A foot pump's pedal hinges on the side of an upright oil reservoir. This part joins the two. Sizes are from the pedal's pivot axis, which is level.

- Reservoir: steel tube, 105 mm outside, its nearest surface 25.5 mm behind the pivot. It must stay oil-tight.
- Pedal: 36 mm over its cheeks, with a 2.5 mm washer on each side, on a 12 mm pin.
- At rest the pedal's two heel edges must stop on an upright plane 20.1 mm behind the pivot, from 16 mm above it upward.
- Load: the pedal pulls the pin upward with up to 3.1 kN.
- A spring cap, 44 mm across, stands with its centre 27 mm in front of the pivot. Its rim's top is 10 mm below the pivot at rest, and it moves down from there.
- Oily workshop; 3,000 a year.

The part has to hold a pin on both sides of the pedal, reach the tube and stop the heel. One U of 5 mm S235 does all three. It is laser-cut, bent twice, welded to the reservoir and painted with it.

The cheeks stand 42 mm apart inside, which leaves 1 mm of play beside the pedal and its washers. Their holes are 12.3 mm. At 1.55 kN a side, the pin presses on each cheek with 1,550/(12 x 5) = 26 MPa.

The web touches the tube, with its inner face 20.5 mm behind the pivot. The heel edges are wider apart than the web's flat, so they land on the 5 mm inside bends, 0.4 mm further forward. The web runs to 22 mm above the pivot to give them 6 mm of height.

The cheeks end 20 mm in front of the pivot. Their corners are rounded to 16 mm, which keeps them about 0.7 mm clear of the spring cap's rim.

The model, in FreeCAD:

```python
"""Pedal bracket. About the pivot; its web is welded to the reservoir and stops the pedal's heel."""

import FreeCAD as App
import Part
from FreeCAD import Vector

PLAY = 0.3  # of a pin in a welded lug
TANK_D = 105
PIVOT = Vector(78, 0, 252)
BRACKET_T, BRACKET_W, BRACKET_UP, BRACKET_DOWN, BRACKET_NOSE = 5, 52, 22, 19, 20
PIN_D = 12

X, Y, Z = Vector(1, 0, 0), Vector(0, 1, 0), Vector(0, 0, 1)


def edges_at(shape, x, direction):
    """The straight edges along direction that lie at x."""
    return [
        e
        for e in shape.Edges
        if all(abs(v.X - x) < 1e-6 for v in e.Vertexes)
        and abs(e.tangentAt(e.FirstParameter).dot(direction)) > 0.999
    ]


web = TANK_D / 2 - PIVOT.x + BRACKET_T / 2  # middle of the web's thickness
height = BRACKET_UP + BRACKET_DOWN
outside, inside = web - BRACKET_T / 2, web + BRACKET_T / 2

gap_w = BRACKET_W - 2 * BRACKET_T
gap = Part.makeBox(BRACKET_NOSE - inside, gap_w, height, Vector(inside, -gap_w / 2, -BRACKET_DOWN))
gap = gap.makeFillet(BRACKET_T, edges_at(gap, inside, Z))

bracket = Part.makeBox(
    BRACKET_NOSE - outside, BRACKET_W, height, Vector(outside, -BRACKET_W / 2, -BRACKET_DOWN)
)
bracket = bracket.makeFillet(2 * BRACKET_T, edges_at(bracket, outside, Z))
bracket = bracket.makeFillet(16, edges_at(bracket, BRACKET_NOSE, Y))
bracket = bracket.cut(gap)

pin_hole = Part.makeCylinder((PIN_D + PLAY) / 2, 200, Vector(0, -100, 0), Y)

result = bracket.cut(pin_hole)
Part.show(result)
```
